This collar joins the upper arm's tube to the shoulder joint of a robot.

Datum: the joint's mounting face, with the tube's axis square to it.
- Face: ten M5 threads, 9.8 mm deep, on a 97 mm circle at 30, 60, 90, 120, 153, 210, 240, 270, 300 and 330°.
- Round it stands a centring rim, 111 mm inside, 117 mm outside and 5.5 mm high. A radial M3 screw comes through the rim at 0°, 2.5 mm up, and its tip stands 2.2 mm inside the rim.
- Aluminium tube: its end is turned to 74.9 mm for 28.5 mm, is 68.2 mm inside, and stands at 12 mm. Further up the tube is 76.2 mm.
- Two pairs of wires pass through the middle, which needs 50 mm.
- Load: 280 N m, bending or twisting.
- The arm comes off the joint with a hex key.
- 500 a year.

The screw circle is wider than the tube, so a long key can pass beside it. Plain M5 cap screws do, in 9.5 mm wells that clear the neck by 1.75 mm. They clamp 12.5 mm of metal. At 6 kN each they hold 10 × 6,000 × 0.15 × 0.0485 = 436 N m by friction.

The tube is bonded into a socket 28 mm deep with a 0.05 mm glue line. Bending gives the glue 280,000 / (π × 37.5² × 28) = 2.3 MPa, which is low for epoxy. Two 4 mm pins back it up.

The part is turned from 6061. A cone leads from the 117 mm foot to an 84 mm neck, which leaves 4.5 mm of wall round the tube. The foot's shoulder stays 0.3 mm above the rim, so that the face bears and not the rim. A 3.2 mm notch takes the tip of the radial screw. The bore is 66 mm, with room for the wires.

The part in build123d (millimetres):

```python
"""Shoulder collar."""

from math import cos, hypot, radians, sin
from types import SimpleNamespace as Sizes
from build123d import *

UPPER_ARM = 408
SHOULDER_STEP = 140.5
WRIST_STEP = 102.5
PITCH = {2: 0.4, 2.5: 0.45, 3: 0.5, 4: 0.7, 5: 0.8, 6: 1, 8: 1.25}
CLEAR = {2: 2.4, 2.5: 2.9, 3: 3.4, 4: 4.5, 5: 5.5, 6: 6.6, 8: 9, 10: 11}
WELL = {3: 6.5, 4: 8, 5: 9.5, 6: 11}  # counterbores
SPIGOT = 0.05
LEAD = 0.5  # lead-in chamfers
POINT = 0.3  # a drill's point, in diameters
RIM, FLANGE, LIP = 5.5, 6.5, 2  # height of the centring rim; thickness and lip of the robot's other flanges
BAND_SEAT = 0.8
COVER_WALL = 1
COVER_PROUD = 0.5
BOLT_ANGLES = (30, 60, 90, 120, 153, 210, 240, 270, 300, 330)  # one stands out of step, so that a flange goes on one way only
CLOCK_SCREW = 5
CLOCK_SPOT = 0.2
NOTCH = 3.2
CAPTIVE_WASHER = {3: (6, 0.5), 5: (9, 1)}  # washers of the other flanges' screws, across and thick


def keyhole_flange(**sizes):
    f = Sizes(**sizes)
    f.top, f.band = FLANGE + f.gap + LIP, FLANGE + f.gap + BAND_SEAT
    f.cover = f.r + COVER_PROUD - COVER_WALL
    f.thread = f.length - CAPTIVE_WASHER[f.screw][1] - FLANGE + 1.6 * PITCH[f.screw]
    return f


BASE_FACE = keyhole_flange(name="Large", r=58.5, spigot=55.5, bolts=48.5, neck=42.5, gap=5, screw=5, length=16, eye=10, twist=10)
ELBOW_FACE = keyhole_flange(name="Elbow", r=49, spigot=46.5, bolts=40, neck=34.5, gap=5, screw=5, length=16, eye=10, twist=12)
ARM_FACE = keyhole_flange(name="Upper arm", r=44, spigot=41.5, bolts=35, neck=29.5, gap=5, screw=5, length=16, eye=10, twist=13)
WRIST_FACE = keyhole_flange(name="Wrist", r=38, spigot=35.5, bolts=30.5, neck=26.5, gap=3.5, screw=3, length=12, eye=7, twist=12)
MOTOR_LEAD = 110
READER_LEAD = 240
SOLENOID_ANGLE = 330
TRUNK_HOLES, BRANCH_HOLES = {"power": (1.9, 4.2), "bus": (-2.6, 2)}, {"power": (1.6, 3), "bus": (-1.9, 2)}  # wire holes in other parts: place and bore
ARM_DRIVE = Sizes(name="Arm", front=20, web=55, web_end=69, iron=(75.5, 96.5), coil=4.5, rear=102.5, seat=105, top=113, spring=1.5,
                  gear_size=25, flexspline=31.75, spline=42.5, wave_w=14, clip=(11.45, 1.2), seal=16, carrier=27, carrier_screws=22.5,
                  bearing="6805", journal=12.5, inner_ring=14.4, bearing_r=18.5, bearing_w=7, shaft_ring=(12.1, 1.2, 1.75), shaft_bore=9, rotor_seat=14,
                  tube_d=15.875, tube_wall=1.6, tube=7.5, tube_bearing=("6702", 8.4, 10.5), tube_hub=10.5, tube_screws=14.5, tube_flange=19, grommet=6.5,
                  neck=14.3, hub=15, hub_ring=(14.6, 1.5, 2.3), disc=(46.5, 30.5, 0.6, 1.5, 0.85), washer=23.5, star_root=19, star_arm=(5, 5), pin=32,
                  ring=20, posts=35, spacers=38, board=44, ratio=121, speed=150, peak=207)
WRIST_DRIVE = Sizes(name="Wrist", front=17.5, web=41, web_end=53, iron=(59, 79), coil=4, rear=84.5, seat=86, top=93, spring=1.5,
                    gear_size=17, flexspline=21.6, spline=30, wave_w=9, clip=(6.7, 1), seal=10.5, carrier=20, carrier_screws=15.5,
                    bearing="6802", journal=7.5, inner_ring=8.95, bearing_r=12, bearing_w=5, shaft_ring=(7.2, 1.2, 1.75), shaft_bore=5.5, rotor_seat=9,
                    tube_d=10.2, tube_wall=1.2, tube=5, tube_bearing=("6700", 5.7, 7.5), tube_hub=7.5, tube_screws=10.5, tube_flange=15, grommet=4,
                    neck=8.9, hub=10, hub_ring=(9.6, 1.2, 1.75), disc=(31.7, 20.4, 0.4, 1.1, 0.6), washer=16, star_root=13.5, star_arm=(3.6, 3), pin=21.5,
                    ring=14, posts=27.5, spacers=28, board=34, ratio=101, speed=180, peak=34)
ARM_DRIVE.sockets = {"J1": (21, 0, 90), "J3": (30, -10, 90), "J2": (2, 27, 0), "J4": (9, -11, 0), "J5": (-14.5, 17, 180),
                     "J6": (*polar(34, SOLENOID_ANGLE - 15), 0), "J7": (*polar(32, READER_LEAD), 0), "J8": (13, 18, 0)}
WRIST_DRIVE.sockets = {"J1": (17, 6, 90), "J3": (17, -5, 90), "J2": (-14, 6, 270), "J4": (-14, -5, 270), "J5": (*polar(20, MOTOR_LEAD), 180),
                       "J6": (*polar(24, SOLENOID_ANGLE - 15), 0), "J7": (*polar(22, READER_LEAD), 0)}
LARGE = Sizes(name="Large", drive=ARM_DRIVE, out=BASE_FACE, side=BASE_FACE, r=60, centre=79, rim=(112.5, 143.5), blend=5, room=53.5, standoffs=50,
              gear=48, gear_screw=4, gear_screws=12, gear_circle=53.5, race=40, out_screw=6, out_circle=32, stator=42.5, rotor=26,
              plate_screw=5, plate_screws=48.5, rated=140)
ELBOW = Sizes(name="Elbow", drive=ARM_DRIVE, out=ELBOW_FACE, side=ARM_FACE, r=50, centre=79, rim=(100.5, 133.5), blend=6, room=46, standoffs=42,
              gear=42.5, gear_screw=3, gear_screws=20, gear_circle=45.5, race=33, out_screw=6, out_circle=27, stator=35, rotor=21.5,
              plate_screw=4, plate_screws=41, rated=87)
WRIST = Sizes(name="Wrist", drive=WRIST_DRIVE, out=WRIST_FACE, side=WRIST_FACE, r=39, centre=61, rim=(92.5, 109.5), blend=5, room=35.5, standoffs=31.5,
              gear=30, gear_screw=3, gear_screws=8, gear_circle=34, race=25, out_screw=4, out_circle=20.5, stator=25, rotor=15,
              plate_screw=3, plate_screws=31, rated=24)
LARGE.face, ELBOW.face, WRIST.face = SHOULDER_STEP - LARGE.centre, 62, WRIST_STEP - WRIST.centre
LARGE.holes, ELBOW.holes, WRIST.holes = TRUNK_HOLES, BRANCH_HOLES, BRANCH_HOLES
UPPER_TUBE = Sizes(d=76.2, wall=4, seat=37.5, grip=28, pins=22)
COLLAR_FLOOR, COLLAR_SEAT, COLLAR_NECK, COLLAR_BORE, COLLAR_CONE = 12, 12.5, 42, 33, (14, 30)
TOP_COLLAR_FLOOR = 22
UPPER_TUBE.length = UPPER_ARM - LARGE.face - ELBOW.face - COLLAR_FLOOR - TOP_COLLAR_FLOOR
TUBE_PIN = 4
GRIP = -0.02


def polar(r, angle):
    return r * cos(radians(angle)), r * sin(radians(angle))


def ring_of(r, angles):
    """Points on a circle: at these angles, or so many evenly spaced astride the x axis."""
    if isinstance(angles, int):
        angles = [(k + 0.5) * 360 / angles for k in range(angles)]
    return [polar(r, a) for a in angles]


def from_top(points, z):
    return [Pos(x, y, z) for x, y in points]


def from_side(r, angle, z):
    return Rot(0, 0, angle) * Pos(r, 0, z) * Rot(0, 90, 0)


def chamfered(profile):
    """Corners (r, z); a third number is that corner's chamfer."""
    out = []
    for before, (r, z, *size), after in zip(profile[-1:] + profile, profile, profile[1:] + profile[:1]):
        for a, b, *_ in (before, after) if size else ():
            share = size[0] / hypot(a - r, b - z)
            out.append((r + (a - r) * share, z + (b - z) * share))
        if not size:
            out.append((r, z))
    return out


def half_section(profile):
    with BuildSketch(Plane.XZ) as sketch:
        Polygon(*chamfered(profile), align=None)
    return sketch.sketch


def turned(profile):
    with BuildPart() as part:
        revolve(half_section(profile), Axis.Z)
    return part.part


def cut_at(places, tool):
    with Locations(*places):
        add(tool, mode=Mode.SUBTRACT)


def drill(places, d, depth, blind=False):
    cut_at(places, turned([(0, 0), (d / 2, 0), (d / 2, -depth), (0, -depth - POINT * d * blind)]))


def counterbore(places, d, well, depth):
    drill(places, CLEAR[d], depth)
    drill(places, WELL[d], well)


def clock_notch(f, depth):
    with BuildSketch() as notch:
        with Locations((f.r, 0)):
            SlotOverall(2 * (CLOCK_SCREW + CLOCK_SPOT) + NOTCH, NOTCH)
    extrude(notch.sketch, depth, mode=Mode.SUBTRACT)


def tube_socket(tube, floor, bore):
    return [(tube.seat, floor + tube.grip, LEAD), (tube.seat, floor), (bore, floor, LEAD), (bore, 0, 1)]


def tube_pins(r, z):
    return [from_side(r, a, z) for a in (90, 270)]


def shoulder_collar_profile():
    f = BASE_FACE
    return [(f.spigot - SPIGOT, 0, LEAD), (f.spigot - SPIGOT, RIM + 0.3), (f.r, RIM + 0.3, 0.3), (f.r, COLLAR_CONE[0]), (COLLAR_NECK, COLLAR_CONE[1]),
            (COLLAR_NECK, COLLAR_FLOOR + UPPER_TUBE.grip, 1.5), *tube_socket(UPPER_TUBE, COLLAR_FLOOR, COLLAR_BORE)]


with BuildPart() as part:
    revolve(half_section(shoulder_collar_profile()), Axis.Z)
    counterbore(from_top(ring_of(BASE_FACE.bolts, BOLT_ANGLES), COLLAR_CONE[1]), 5, COLLAR_CONE[1] - COLLAR_SEAT, COLLAR_CONE[1])
    clock_notch(BASE_FACE, RIM)
    drill(tube_pins(COLLAR_NECK + 1, COLLAR_FLOOR + UPPER_TUBE.pins), TUBE_PIN + GRIP, 8)

result = part.part
```
